This is the bottom of a 145 kg indoor robot, 33 mm above the ground; it carries about 15 kg of battery and electrics and closes the base from below, and 60 are needed a year. Sixteen M4 screws from below hold the shell's panels to it, and six more the brackets of two scanners and a camera. Measured from the base's middle (x across, y to the rear), a skirt surrounds it with an inside of 853 x 593 mm, whose ends are flat over 399 mm and then fall back at 18° to R36.5 corners, and 30 mm square frame posts stand on it at x ±130, y -245, 90 and 230. Drive wheels of Ø160 x 40 turn at x ±235, y 0 and must slide 25 mm outwards off their axles and drop out, while Ø75 castors with 30 mm trail swivel about x ±200, y ±325, the rear pair also rocking ±5° about a cross axis at y 90, 85 mm above the ground. They do so on two rockers, 10 mm thick at x ±200, which also carry the drive wheels and stop against the plate near y 0 and y 217 at the ends of their swing.

The plate has to carry light boxes, join the posts, stop the rockers and let six wheels through. I cut it by laser from 4 mm S235, which welds to posts and skirt and gives an M4 thread nearly six turns, so the boxes need no nuts underneath.

Each drive wheel gets an opening of 73 x 166 mm, from x 211 to 284. That leaves 4 mm inboard of the tyre, and 4 mm outboard once the wheel has moved its 25 mm. The length passes the whole Ø160 wheel.

A front castor sweeps a radius of 30 + 37.5 = 67.5 mm, so its hole has a radius of 71.5. The rear holes are 7 mm longer fore and aft: the plate lies about 50 mm below the rocking axis, where 5° moves the castor 50 x sin 5° ≈ 4.4 mm each way. The extra 3.5 mm at each end and 0.9 mm of the 4 mm gap take that up, so 3.1 mm stays free.

CAD program (CadQuery, mm):

```python
"""Floor plate; z = 0 is its underside, 33 mm above the ground. The wheels' slots are wide enough to draw a wheel off its axle; the rear castors' holes are long, for the rockers' swing."""

import math
import cadquery as cq

BASE_LENGTH, BASE_WIDTH = 860, 600
NOSE_WIDTH, FACET_ANGLE, CORNER_R = 400, 18, 40
FLOOR_T = 4
SHELL_INSET = 4
SHEET_T = 2
PANEL_SCREW_IN = 13
SIDE_SEAM_Y = 290
SKIRT_INSET = 3.5
UNIT_NOTCH = 11
WHEEL_D, WHEEL_WIDTH, TRACK = 160, 40, 470
ARCH_YS = (-85, 101)
ARCH_FOOT = 16
CASTOR_X = 200
CASTOR_Y = 325
CASTOR_D = 75
CASTOR_TRAIL = 30
ROCKER_T = 10
AXLE_LENGTH = 45
SHELF = (220, 170)
POWER_BOARD = (110, 130)
POWER_BOARD_AT = (-210, -168)
SHELL_X, SHELL_Y = BASE_WIDTH / 2 - SHELL_INSET, BASE_LENGTH / 2 - SHELL_INSET
# Units: size, places, turn
BATTERY = ((220, 186, 116), [(0, 228)], 0)
COMPUTER = ((180, 126, 56), [(0, -160)], 0)
ARM_CONTROLLER = ((110, 130, 80), [(210, -168)], 0)
CONVERTER = ((48, 100, 44), [(243, 192)], 0)
SAFETY_CONTROLLER = ((100, 45, 100), [(-170, 163)], 90)
CHARGE_DIODE = ((48, 32, 24), [(-85, -283)], 0)
CONTACTOR = ((48, 46, 58), [(-243, 167), (-243, 219)], 0)
CLEAR = {4: 4.5}


def tan(angle):
    return math.tan(math.radians(angle))


def corners(x, y, about=(0, 0)):
    return [(about[0] + i * x, about[1] + j * y) for j in (-1, 1) for i in (-1, 1)]


def either_side(x, y):
    return [(x, y), (-x, y)]


def point(origin, turn, x, y):
    """The place of x, y in a frame at that origin, turned by that angle."""
    c, s = math.cos(math.radians(turn)), math.sin(math.radians(turn))
    return origin[0] + x * c - y * s, origin[1] + x * s + y * c


def plan_corner(inset):
    """The front right of the base's outline at that inset: where the facet begins, and where it meets the side."""
    x, y = BASE_WIDTH / 2 - inset, BASE_LENGTH / 2 - inset
    kink = NOSE_WIDTH / 2 - inset * tan(FACET_ANGLE / 2)
    return (kink, -y), (x, -y + (x - kink) * tan(FACET_ANGLE))


TAB, TAB_START = 56, 9
END_SCREW_X, SIDE_SCREW_Y = 130, 190


def corner_screws():
    facet = point(plan_corner(SHELL_INSET)[0], FACET_ANGLE, TAB_START + TAB / 2, PANEL_SCREW_IN)
    return [facet, (SHELL_X - PANEL_SCREW_IN, -SIDE_SEAM_Y - TAB / 2)]


def panel_screws():
    return [p for x, y in [*corner_screws(), (END_SCREW_X, SHELL_Y - PANEL_SCREW_IN), (SHELL_X - PANEL_SCREW_IN, SIDE_SCREW_Y)] for p in corners(abs(x), abs(y))]


def unit_feet(unit):
    """Where a bought box has its screws, about its middle."""
    length, width, _ = unit[0]
    x, y = length / 2 - UNIT_NOTCH / 2, width / 2 - UNIT_NOTCH / 2
    return corners(x, y) if unit is BATTERY else [(-x, -y), (x, y)]


def unit_screws(units):
    screws = []
    for unit in units:
        _, places, turn = unit
        screws += [point(place, turn, x, y) for place in places for x, y in unit_feet(unit)]
    return screws


FLOOR_UNITS = (BATTERY, COMPUTER, ARM_CONTROLLER, CONVERTER, SAFETY_CONTROLLER, CHARGE_DIODE, CONTACTOR)
ARCH_SCREW_YS = (ARCH_YS[0] - ARCH_FOOT + 5.5, ARCH_YS[1] + ARCH_FOOT - 5.5)
FLOOR_SCREWS = unit_screws(FLOOR_UNITS) + [(side * TRACK / 2, y) for side in (1, -1) for y in ARCH_SCREW_YS]
BRACKET_BACK = 345
CAMERA_BODY = (100, 22, 28)
CAMERA_BACK = -SHELL_Y + SHEET_T + CAMERA_BODY[1] + 2
SHELF_POSTS = corners(SHELF[0] / 2 - 10, SHELF[1] / 2 - 12)
POWER_POSTS = corners(POWER_BOARD[0] / 2 - 6, POWER_BOARD[1] / 2 - 6, POWER_BOARD_AT)
SCANNER_FEET = corners(22, BRACKET_BACK + 17)
CAMERA_FEET = [(side * 30, CAMERA_BACK + 12) for side in (-1, 1)]
BRACKET_SCREWS = SCANNER_FEET + CAMERA_FEET

HUB_Z = TRACK / 2 - CASTOR_X + ROCKER_T / 2 - WHEEL_WIDTH / 2
HUB_LENGTH = AXLE_LENGTH - HUB_Z

(a, b), (c, d) = plan_corner(SKIRT_INSET)
swivel = CASTOR_TRAIL + CASTOR_D / 2 + 4

wheel_slots = (
    cq.Workplane("XY")
    .pushPoints(either_side((TRACK + HUB_LENGTH) / 2, 0))
    .rect(WHEEL_WIDTH + HUB_LENGTH + 8, WHEEL_D + 6)
    .extrude(FLOOR_T)
    .edges("|Z")
    .fillet(8)
)

plate = (
    cq.Workplane("XY")
    .polyline([(a, b), (c, d), (c, -d), (a, -b), (-a, -b), (-c, -d), (-c, d), (-a, b)])
    .close()
    .extrude(FLOOR_T)
)
plate = plate.edges("|Z").filter(lambda e: abs(e.Center().x) < a + 1).fillet(2 * SHEET_T)
plate = plate.edges("|Z").filter(lambda e: abs(e.Center().x) > c - 1).fillet(CORNER_R - SKIRT_INSET)

plate = (
    plate.cut(wheel_slots)
    .faces(">Z")
    .workplane(origin=(0, 0, FLOOR_T))
    # castors
    .pushPoints(either_side(CASTOR_X, -CASTOR_Y))
    .circle(swivel)
    .cutThruAll()
    .pushPoints(either_side(CASTOR_X, CASTOR_Y))
    .slot2D(7 + 2 * swivel, 2 * swivel, 90)
    .cutThruAll()
    # screws from below
    .pushPoints(panel_screws() + BRACKET_SCREWS)
    .hole(CLEAR[4])
    # shelf posts and boxes
    .pushPoints(SHELF_POSTS + FLOOR_SCREWS)
    .hole(4)
    # board posts
    .pushPoints(POWER_POSTS)
    .hole(3)
)

result = plate
```
